- Joins the twisting tube of safety wire pliers to one handle, and houses the handle lock.
- Datum: the tube's axis, with lengths from the pliers' pivot. "Up" is toward the other handle.
- Tube: 12 mm outside.
- Handle below: 7 mm thick between its seats, which run from 146 to 181 mm; its inner face is 12.5 to 13.2 mm below the axis.
- Lock plate: 6 mm wide, 1 mm thick, top face 12.9 mm up, rear end at 158.2 mm; it slides 4 mm rearward. A window in it, 2.4 mm wide, runs from 146.5 to 151.8 mm and must limit the travel both ways.
- Spring behind the plate's crank: 5 mm outside, 4.2 mm bore, axis 8.7 mm up, rear end at 157.4 mm, up to 4 N.
- Hook from above: 1.5 mm thick, 159.5 to 168.5 mm, wandering 0.55 mm sideways. It pulls the plate up with about 120 N.
- Pull along the tube: 445 N.
- Yearly need: 8,000.

Tube, handle, plate, spring and hook all meet within 35 mm, so one folded sheet serves them all. A U of 1.2 mm DC01 is pierced, blanked and formed; this soft steel takes the 0.6 mm bend radii.

Each leg is pressed into a channel round the tube, for brazing, and runs on to lap the handle, for welding. The yank acts about 16 mm off the handle: 445 × 16 / 490 mm³ is some 15 MPa in the two legs.

The U's base closes a box 7 mm wide inside, 0.3 mm above the plate. Its 12.1 × 3.3 mm slot admits the hook and leaves metal on both sides for the plate to pull against.

Two tabs come from the same sheet. One crosses the box from one leg; it seats the spring on a half-sheared peg, and its edge lies just under the plate. The other, 2 mm wide, is punched down through the plate's window once the slide is in, and keeps it captive.

The model, in FreeCAD:

```python
"""Bracket. X runs rearward from its front end, which lies 146 mm from the pivot; Y runs up from the tube's axis, and Z across, from leg to leg."""

import FreeCAD as App
import Part
from FreeCAD import Vector
from math import acos, atan2, copysign, cos, degrees, hypot, pi, radians, sin

TUBE_D = 12
BRACKET_X, BRACKET_L, BRACKET_T, BRACKET_R = 146, 35, 1.2, 0.6
BOX_Y, BOX_W, LEG_Y, LEG_R = 14.4, 9.4, 16.5, 2
SLOT_W, SLOT_R, HOOK_SLOT = 3.3, 0.6, (158.2, 170.3)  # in the box's base
SEAT_X, SEAT_Y, SEAT_W = 157.4, 9.25, 4.2  # tab from the leg on -Z, brazed to the one on +Z: spring seat, and ledge under the latch plate
PEG_D, PEG_H = 2.5, 0.7  # half sheared from that tab, inside the latch spring
TAB_X, TAB_W, TAB_Y = 150, 2, 11.8  # stop tab, punched in from the box's base when the slide is in


def folded(point, start, heading, runs, t):
    """Section of a bent sheet along its middle line. A run is a flat's length or a bend: (angle to the left, inside radius).

    point(x, y) places the section's coordinates in space."""

    def sides(x, y, way):
        return [(x - s * sin(way), y + s * cos(way)) for s in (t / 2, -t / 2)]

    (x, y), way = start, radians(heading)
    ends, mids = [sides(x, y, way)], []
    for run in runs:
        if isinstance(run, tuple):
            angle = radians(run[0])
            r = copysign(run[1] + t / 2, angle)
            cx, cy = x - r * sin(way), y + r * cos(way)
            half, way = way + angle / 2, way + angle
            mids.append(sides(cx + r * sin(half), cy - r * cos(half), half))
            x, y = cx + r * sin(way), cy - r * cos(way)
        else:
            mids.append(None)
            x, y = x + run * cos(way), y + run * sin(way)
        ends.append(sides(x, y, way))

    # out along the left side, back along the right
    path = [(mid and mid[0], end[0]) for mid, end in zip(mids, ends[1:])]
    path.append((None, ends[-1][1]))
    path += [(mid and mid[1], end[1]) for mid, end in zip(mids[::-1], ends[-2::-1])]
    path.append((None, ends[0][0]))

    edges, last = [], point(*ends[0][0])
    for mid, end in path:
        end = point(*end)
        curve = Part.Arc(last, point(*mid), end) if mid else Part.LineSegment(last, end)
        edges.append(curve.toShape())
        last = end
    return Part.Face(Part.Wire(edges))


def bracket_runs():
    """One leg, from the middle of the box's base over the tube to the handle."""
    t, r, inside, ramp = BRACKET_T, BRACKET_R, BOX_W / 2 - BRACKET_T, 1.05 * BRACKET_T
    reach = TUBE_D / 2 + r + t
    half = acos((inside + r + t) / hypot(reach, ramp)) - atan2(ramp, reach)
    foot, turn = reach * sin(half) + ramp * cos(half), degrees(half)
    return [inside - r, (90, r), BOX_Y - t - r - foot, (-turn, r), ramp, (2 * turn, TUBE_D / 2), ramp, (-turn, r), LEG_Y - foot]


def seat_runs():
    """The seat tab, from its root in the leg on -Z."""
    return [(-90, BRACKET_R), BOX_W - 2 * BRACKET_T - BRACKET_R - 0.05]


def tab_runs():
    """The stop tab, from its root in the box's base."""
    return [(-90, BRACKET_R), BOX_Y - BRACKET_T - BRACKET_R - TAB_Y]


def tab_length(runs):
    return (BRACKET_R + 0.38 * BRACKET_T) * pi / 2 + runs[1]


tab_in = True

t, seat, stop = BRACKET_T, SEAT_X - BRACKET_X, TAB_X - BRACKET_X
root, leg, base = seat + t + BRACKET_R, (t - BOX_W) / 2, BOX_Y - t / 2

half_bracket = folded(lambda y, z: Vector(0, y, z), (base, 0), 90, bracket_runs(), t).extrude(Vector(BRACKET_L, 0, 0))
bracket = half_bracket.fuse(half_bracket.mirror(Vector(0, 0, 0), Vector(0, 0, 1))).removeSplitter()
corners = [e for e in bracket.Edges if e.CenterOfMass.y < 0.01 - LEG_Y and e.BoundBox.ZLength > t / 2]
bracket = bracket.makeFillet(LEG_R, corners)

hook_slot = Part.makeBox(HOOK_SLOT[1] - HOOK_SLOT[0], t, SLOT_W, Vector(HOOK_SLOT[0] - BRACKET_X, BOX_Y - t, -SLOT_W / 2))
hook_slot = hook_slot.makeFillet(SLOT_R, [e for e in hook_slot.Edges if e.BoundBox.YLength > t / 2])
bracket = bracket.cut(hook_slot)

seat_length = tab_length(seat_runs())
seat_window = Part.makeBox(seat_length, SEAT_W, t, Vector(root - seat_length, SEAT_Y - SEAT_W / 2, leg - t / 2))
seat_tab = folded(lambda x, z: Vector(x, SEAT_Y - SEAT_W / 2, z), (root, leg), 180, seat_runs(), t).extrude(Vector(0, SEAT_W, 0))
bracket = bracket.cut(seat_window).fuse(seat_tab)

peg = Part.makeCylinder(PEG_D / 2, PEG_H, Vector(seat - PEG_H, SEAT_Y, 0), Vector(1, 0, 0))
bracket = bracket.fuse(peg).cut(peg.translated(Vector(t, 0, 0)))

if tab_in:
    stop_window = Part.makeBox(tab_length(tab_runs()), t, TAB_W, Vector(stop, base - t / 2, -TAB_W / 2))
    stop_tab = folded(lambda x, y: Vector(x, y, -TAB_W / 2), (stop, base), 0, tab_runs(), t).extrude(Vector(0, 0, TAB_W))
    bracket = bracket.cut(stop_window).fuse(stop_tab)

result = bracket.removeSplitter()
Part.show(result)
```
